- Joins a soft tyre to a toy's driven half-axle, and shows in the middle of the wheel.
- Datum: axle line, z outward from the toy's middle, mm.
- Axle: shoulder at z 16, then 2.7 across with a raised knurl, end at z 22.4. The hub is pushed on from outside and never comes off.
- A fixed bearing boss, 5.2 across, surrounds the axle up to z 15.5. The gearbox wall is at z 11.6. Hair must not reach the axle between them.
- Tyre: stretched on from outside. Its inside is half a ball of radius 9.8 about z 13.8, with a lip of radius 9.4 turned in behind, and an 8 mm hole in the middle, out to z 25.0.
- Up to 20 N on the tread at z 15, 7.4 mN m either way, 640 rpm.
- Needed: 200,000 a year. Falls of 0.8 m.

The tyre asks for half a ball, so the hub is a hollow one: radius 10 mm, 1.5 mm thick. The tyre sits on it stretched by 0.2 mm in radius, and its lip hooks behind the open rim. A cap, 8.4 mm across, fills the tyre's hole and ends at z 25.1, within 0.1 mm of level with the rubber.

Inside, a central boss carries a blind bore of 2.67 mm. The axle's knurl bites into it and passes on the torque, and the bore's closed end stops on the axle. ABS yields enough for the knurl to cut in, and it moulds with a clean visible face.

The boss continues inward as a collar to z 12.4, over the fixed bearing, with 0.3 mm of clearance. A hair would have to travel more than 3 mm along that narrow gap to reach the axle.

The mould parts at the rim and draws along the axle. The gate sits on the cap, which keeps the tyre's seat round.

The model, in build123d:

```python
"""Wheel hub."""

import math
from functools import cache
from build123d import *

SKIN = 1.5
LEAD_IN = 0.3
TYRE_INSIDE = 12.1
TYRE_CENTRE = 13.8
HUB_R, CAP_R, CAP_X = 10, 4.2, 25.1
AXLE_END_D = 2.7
AXLE_STEP, AXLE_END = 16, 22.4
BEARING_D = 5.2
PRESS = 0.03
FAR = 90


def pilot(z0, z1, d, draft=0.0):
    """A cored hole from its mouth at z0, where it is d across, to z1, with a lead-in."""
    with BuildPart() as hole:
        with BuildSketch(Plane((0, 0, z0), x_dir=(1, 0, 0), z_dir=(0, z0 - z1, 0))):
            deep = abs(z1 - z0)
            Polygon((0, 0), (d / 2 + LEAD_IN, 0), (d / 2, LEAD_IN), (d / 2 - (deep - LEAD_IN) * math.tan(math.radians(draft)), deep), (0, deep), align=None)
        revolve(axis=Axis.Z)
    return hole.solid()


@cache
def make_hub():
    with BuildPart() as hub:
        with BuildSketch(Plane.XZ) as section:
            with Locations((0, TYRE_CENTRE)):
                Circle(HUB_R)
                Circle(HUB_R - SKIN, mode=Mode.SUBTRACT)
                Rectangle(FAR, FAR, align=Align.MIN, mode=Mode.INTERSECT)
            Polygon((0, 22), (CAP_R + 0.05, 22), (CAP_R, CAP_X), (CAP_R - 1.3, CAP_X), (CAP_R - 2, CAP_X - 1), (0, CAP_X - 1), align=None)
            fillet(section.vertices().sort_by_distance((CAP_R, CAP_X))[0], 0.4)
            # The boss ends in a collar over the fixed bearing, which keeps hair off the axle
            bore, mouth = BEARING_D / 2 + 0.3, TYRE_INSIDE + 0.3
            Polygon((0, AXLE_STEP), (bore, AXLE_STEP), (bore + 0.05, mouth), (bore + 0.95, mouth), (bore + 1.05, 22.5), (0, 22.5), align=None)
        revolve(axis=Axis.Z)
        add(pilot(AXLE_STEP, AXLE_END, AXLE_END_D - PRESS), mode=Mode.SUBTRACT)
    return hub.part


result = make_hub()
```
